Job: join the vertical screw's ball nut to the plate that carries a mill's spindle. Datum is the screw's axis, at the face where the nut's flange seats from below. The nut's body is 24 mm in diameter and 30 mm long, with six M4 screws on a 32 mm circle at 0, 45, 135, 180, 225 and 315 degrees from the sideways direction.

The spindle plate's back is 20 mm in front of the axis. Its four M5 screws are on 30 mm across by 12 mm up, centred 24 mm above the datum. Two 15 mm rubber buffers with M4 studs stand on your top face, at 11 mm to each side and 15.5 mm behind the axis. A fixed plate lies 24 mm behind the axis, and bearing blocks leave 47 mm of width. Cutting loads it with 309 N, a stall with up to 1,700 N. 120 a year.

Everything hangs on one bore and one face staying square, so I mill the block from a sawn piece of 6061. It is 44 mm wide, 1.5 mm clear of the bearing blocks on each side. It reaches from the spindle plate to 1 mm short of the fixed plate, which leaves room for the buffers behind the screw.

The 24 H7 bore runs right through the 36 mm height and so guides the whole 30 mm of nut. A stall's 1,700 N acts 20 mm from the spindle plate, which is 34 N m. Pulling up, it pries about the upper edge and puts roughly 850 N on each lower M5, still little for threads 11 mm deep. Those threads stand 15 mm to each side, where the round bore curves away from them. The block is tumbled and left bare.

CAD program (CadQuery, mm):

```python
"""Z nut block."""

import math
import cadquery as cq

LEAD_IN = 0.5
PITCH = {3: 0.5, 4: 0.7, 5: 0.8, 6: 1, 8: 1.25}
CORE = {3: 2.5, 4: 3.3, 5: 4.2, 6: 5, 8: 6.8}
RAIL_H = 25
BLOCK_H = 20
RAIL_SEAT = 1
SFU1204 = {"nut_d": 24, "pcd": 32, "bolt": 4}
Z_STANDOFF = RAIL_H - RAIL_SEAT
Z_BLOCK_W = 44
Z_BUFFER_AT = (22, 15.5)
Z_NUT_L = 36
Z_NUT_SCREWS = (30, 12, 24)


def grid(dx, dy, x=0, y=0):
    """The corners of a rectangle about (x, y); two points if one side is 0."""
    return list(dict.fromkeys((x + i * dx / 2, y + j * dy / 2) for i, j in ((-1, -1), (1, -1), (1, 1), (-1, 1))))


def tap(body, plane, size, points, depth):
    """Blind tapped holes, with the core drilled two pitches deeper than the thread."""
    return (
        body.copyWorkplane(cq.Workplane(plane))
        .pushPoints(points)
        .hole(size, depth)
        .pushPoints(points)
        .hole(CORE[size], depth + 2 * PITCH[size])
    )


def nut_bolts(screw):
    return [(screw["pcd"] / 2 * math.cos(math.radians(a)), screw["pcd"] / 2 * math.sin(math.radians(a))) for a in (0, 45, 135, 180, 225, 315)]


Z_BUFFERS = grid(Z_BUFFER_AT[0], 0, 0, Z_BUFFER_AT[1])

BOTTOM = cq.Plane(origin=(0, 0, 0), xDir=(1, 0, 0), normal=(0, 0, -1))
TOP = cq.Plane(origin=(0, 0, Z_NUT_L), xDir=(1, 0, 0), normal=(0, 0, 1))
FOOT = cq.Plane(origin=(0, -BLOCK_H, 0), xDir=(1, 0, 0), normal=(0, -1, 0))

piece = (
    cq.Workplane("XY", origin=(0, -BLOCK_H, 0))
    .box(Z_BLOCK_W, BLOCK_H + Z_STANDOFF - 1, Z_NUT_L, centered=(True, False, False))
    .edges("|Z")
    .fillet(1)
)

# ball nut
piece = (
    piece.copyWorkplane(cq.Workplane(TOP))
    .pushPoints([(0, 0)])
    .hole(SFU1204["nut_d"])
    .faces("<Z")
    .edges("%CIRCLE")
    .edges(cq.selectors.RadiusNthSelector(-1))
    .chamfer(LEAD_IN)
)

# nut screws
piece = tap(piece, BOTTOM, SFU1204["bolt"], nut_bolts(SFU1204), 12)

# buffers
piece = tap(piece, TOP, 4, Z_BUFFERS, 8)

# foot screws
piece = tap(piece, FOOT, 5, grid(*Z_NUT_SCREWS[:2], 0, Z_NUT_SCREWS[2]), 11)

result = piece
```
